This part holds a heating element against a finned body's flat back (z = 0), which is 33.6 wide between fin roots. M3 body screws come through at (0, ±15) and enter 4.7 mm; the body ends at y = 42 and -108. The element pack is 25.8 wide and 10.0 thick, from y = -52 to 35, with 6.2 clear round each body screw. Disc springs, 18 x 6.2, press it to the body round each screw: 1.6 mm a pair, 380 N in all. A silicone ring, 1.3 wide and 2.0 high, surrounds it on a 29.7 x 95.8 centre line, ending in an 18.4 x 5 x 9.5 bung at y = -55.7 for two cores. Beyond, a cable trough 8 high needs M3 threads at (±9.5, -95) and (9.5, -83). A bracket at z = -13.5 needs them at (0, 15) and (0, -81). It is the earth point, IP54, up to 190 °C. 2,000 yearly.

It must conduct heat, take threads and stay bare for earthing, so it is 6063-T6, milled from stock flat in two set-ups with no tool to pay for.

The pocket is 26 mm wide and 11.6 deep: 10.0 of element and 1.6 of springs. Two 6 mm bosses rise through it to the top face. They stop on the body, so pocket depth sets the spring force and screw torque doesn't. Round reliefs at the far corners let the pack reach the flat end wall.

The side walls are 3.75 mm and carry a groove 2 wide and 1.6 deep, which squeezes the 2.0 mm ring by a fifth. The bung's mouth is 8.5 deep, for a squeeze of a tenth. Past it the block drops by 8.5 to a 5 mm tongue, so the trough stays 0.5 off the body. All threads go right through, and a 0.3 chamfer clears the fin roots.

The part in build123d (millimetres):

```python
"""Element block. Rim and bosses seat dry on the web, clear of the fins' root radii. All threads go right through."""

from build123d import *

LENGTH = 150
ELEMENT_Y, ELEMENT_SCREW_PITCH = 33, 30
ELEMENT_SCREWS = [(0, ELEMENT_Y + s * ELEMENT_SCREW_PITCH / 2) for s in (-1, 1)]
M3 = 3
BRACKET_SCREWS = [(0, s * ELEMENT_SCREWS[1][1]) for s in (-1, 1)]
STONE_L = 30
STONE_T = 2.4
STONE_STEP = 32
ELECTRODE_T = 0.61
CROSSBAR = 5
TAB_L = 5
MARGIN = 1.5
PLAY = 0.2
FILM = 0.15
CREEPAGE = 4
PLATE_T = 3.04
LIVE_L, STACK_T = STONE_STEP + STONE_L, STONE_T + 2 * ELECTRODE_T
SLEEVE_END = LIVE_L / 2 + CREEPAGE
CROSSBAR_Y = -SLEEVE_END - MARGIN - CROSSBAR / 2
TAB_END = CROSSBAR_Y - CROSSBAR / 2 - MARGIN - TAB_L
FRAME_END = TAB_END - CREEPAGE
DISC_FITTED = 0.8
STACK_DROP = PLATE_T + FILM + STACK_T / 2
BLOCK_W, BLOCK_H = 33.5, 13.5
BLOCK_L, TONGUE_DROP, SEAT_CHAMFER = 142, 8.5, 0.3
POCKET_W, POCKET_R, BOSS_D, END_WALL, MOUTH_W = 26, 2.5, 6, 7, 12
POCKET_DEPTH = 2 * (STACK_DROP + DISC_FITTED)
POCKET_NEAR, POCKET_FAR = FRAME_END - PLAY, SLEEVE_END + PLAY
BLOCK_END, SHOULDER = LENGTH / 2 - ELEMENT_Y, POCKET_NEAR - END_WALL
BOSSES = [(x, y - ELEMENT_Y) for x, y in ELEMENT_SCREWS]
GROOVE_W, GROOVE_DEPTH, GROOVE_INSET, GROOVE_R = 2, 1.6, 1.9, 4
BUNG_W = 18
BUNG_T = 5
BUNG_Y, GROOVE_X, GROOVE_END = POCKET_NEAR - END_WALL / 2, BLOCK_W / 2 - GROOVE_INSET, BLOCK_END - GROOVE_INSET
SCREW_X = 9.5
EARTH_Y = -50
SADDLE_Y = -62
SADDLE_SCREWS = [(side * SCREW_X, SADDLE_Y) for side in (-1, 1)]
COVER_HOLES = SADDLE_SCREWS + [(SCREW_X, EARTH_Y), BRACKET_SCREWS[0]]  # the last is the thread for a bracket screw
BLOCK_HOLES = [(x, y - ELEMENT_Y) for x, y in COVER_HOLES] + BOSSES


def gasket_band(width):
    """A band along the middle of the gasket's groove."""
    with BuildSketch() as band, Locations((0, (GROOVE_END + BUNG_Y) / 2)):
        for grow, mode in ((width, Mode.ADD), (-width, Mode.SUBTRACT)):
            RectangleRounded(2 * GROOVE_X + grow, GROOVE_END - BUNG_Y + grow, GROOVE_R + grow / 2, mode=mode)
    return band.sketch


below = (Align.CENTER, Align.MAX, Align.MAX)
with BuildPart() as block:
    with Locations((0, BLOCK_END)):
        Box(BLOCK_W, BLOCK_L, BLOCK_H, align=below)
    chamfer(block.edges().filter_by(Axis.Y).group_by(Axis.Z)[-1], SEAT_CHAMFER)
    with Locations((0, SHOULDER)):
        Box(BLOCK_W, BLOCK_L, TONGUE_DROP, align=below, mode=Mode.SUBTRACT)
    with BuildSketch() as pocket:
        with Locations((0, (POCKET_NEAR + POCKET_FAR) / 2)):
            Rectangle(POCKET_W, POCKET_FAR - POCKET_NEAR)
        fillet(pocket.vertices().group_by(Axis.Y)[0], POCKET_R)
        with Locations((0, POCKET_FAR)), GridLocations(POCKET_W - 2 * POCKET_R, 0, 2, 1):
            Circle(POCKET_R)  # reliefs, so that the sleeves stop on the flat end wall
        with Locations(BOSSES):
            Circle(BOSS_D / 2, mode=Mode.SUBTRACT)
    extrude(amount=-POCKET_DEPTH, mode=Mode.SUBTRACT)
    with BuildSketch(), Locations((0, BUNG_Y)):
        Rectangle(MOUTH_W, END_WALL)
        SlotOverall(BUNG_W, BUNG_T)
    extrude(amount=-TONGUE_DROP, mode=Mode.SUBTRACT)
    extrude(gasket_band(GROOVE_W), amount=-GROOVE_DEPTH, mode=Mode.SUBTRACT)
    with Locations(BLOCK_HOLES):
        Hole(M3 / 2)

result = block.part
```
